On one beam of a robot's floor track, this part gives a 3824 mm guide rail and a 3016 mm gear rack one true, flat bed; 60 are needed a year, and no mill in the shop is long enough for it. Distances are from the track's centreline and middle: the beam's top spans 322 to 482 mm; the rail, 45 wide, is centred at 385 with M12 holes every 105 mm from the middle; the rack's fixing line is at 281, with its root line at 265, 24 M8 holes 125.66 mm apart and its middle 400 mm to the left; an 8 mm gauge pin stands at 308, 25 mm to the left. Cover posts begin at 452 and a turning pinion washer reaches out to 240, while the rail carries up to 53 kN down or 19 kN up and the rack 12.3 kN along the track.

Rail and rack must stay parallel, so one bar carries both. It is bright S355 flat, 180 × 22 mm and 3830 long, sawn to length. The beam under it may be bowed by several millimetres, far more than the 0.5 mm that grinding takes off. So the bar is first shimmed true to a laser line on the finished frame, then stitch-welded, and only then ground to 21.5 mm, which replaces the milling that the shop can't do.

The bar lies from 265 to 445 mm. That supports the rack's body up to its tooth roots, leaves 25 mm to the pinion's washer and 7 mm to the posts.

There are 37 M12 threads for the rail and 24 M8 for the rack, all right through. Screws alone don't make a rail straight, so 13 reamed 8 mm holes, one at every third rail screw, take dowels that the rail's side is pressed against. Three more dowel holes fix the rack, so that thrust doesn't rest on screw friction alone. One reamed hole takes the gauge pin.

CAD program (FreeCAD, mm):

```python
"""Rack seat."""

import math
import FreeCAD as App
import Part
from FreeCAD import Vector

MASTER = 8  # each axis has a pair of reamed holes that take this gauge pin at its zero
RACK_DOWEL = (8, 30)
RAIL_DOWEL = (8, 16)


def lift(z):
    return Vector(0, 0, z)


def grid(xs, ys):
    return [Vector(x, y, 0) for x in xs for y in ys]


def moved_by(places, z):
    return [p + lift(z) for p in places]


def tapped(places, m, depth):
    """Through holes, at the thread's nominal diameter."""
    return [Part.makeCylinder(m / 2, depth + 1.5, p - lift(depth + 1)) for p in places]


def reamed(places, d, depth):
    return [Part.makeCylinder(d / 2, depth + 0.5, p - lift(depth)) for p in places]


def dowelled(places, dowel):
    """Each side of a joint takes half of the dowel."""
    return reamed(places, dowel[0], dowel[1] / 2 + 2)


def machine(blank, cuts):
    """Takes the machined features out of the part that is being built."""
    return blank.cut(cuts)


SEAT_T = 21.5
SEAT_HALF = 1915
SEAT_OUT = 445
RACK_SEAT_W = 180
RAIL_Y = 385
RAIL_PITCH = 105
RAIL_W = 45
RAIL_XS = [k * RAIL_PITCH for k in range(-18, 19)]
RAIL_PINS = grid(RAIL_XS[::3], ((RAIL_W + RAIL_DOWEL[0]) / 2 - RAIL_Y,))  # the master rail is screwed down against these
DRIVE_X = -350
DRIVE_Y = -204
PINION_MODULE = 4
PINION_TEETH = 28
RACK_SIZE = 39
RACK_HOLE_BACK = 14
RACK_STEP = math.pi * PINION_MODULE
RACK_Y = DRIVE_Y - PINION_MODULE * PINION_TEETH / 2  # pitch line
RACK_X = DRIVE_X - 4 * RACK_STEP
RACK_HOLES = [Vector((k - 11.5) * 10 * RACK_STEP, PINION_MODULE - RACK_SIZE + RACK_HOLE_BACK, 0) for k in range(24)]
RACK_PINS = [Vector(x * RACK_STEP, RACK_HOLES[0].y, 0) for x in (-110, 0, 110)]  # finish-reamed with the rack in place
MASTER_TRACK = Vector(-25, -308, 0)


def seat_bar(y0, y1):
    return Part.makeBox(2 * SEAT_HALF, y1 - y0, SEAT_T, Vector(-SEAT_HALF, y0, 0))


def rack_seat_cuts():
    """The dowels of the master rail and of the rack are reamed in two parallel lines."""
    rack = Vector(RACK_X, RACK_Y, SEAT_T)
    return [
        *tapped(moved_by(grid(RAIL_XS, (-RAIL_Y,)), SEAT_T), 12, SEAT_T),
        *tapped([rack + p for p in RACK_HOLES], 8, SEAT_T),
        *dowelled([rack + p for p in RACK_PINS], RACK_DOWEL),
        *dowelled(moved_by(RAIL_PINS, SEAT_T), RAIL_DOWEL),
        *reamed([MASTER_TRACK + lift(SEAT_T)], MASTER, 15),
    ]


blank = seat_bar(-SEAT_OUT, RACK_SEAT_W - SEAT_OUT)
cuts = rack_seat_cuts()

result = machine(blank, cuts)
Part.show(result)
```
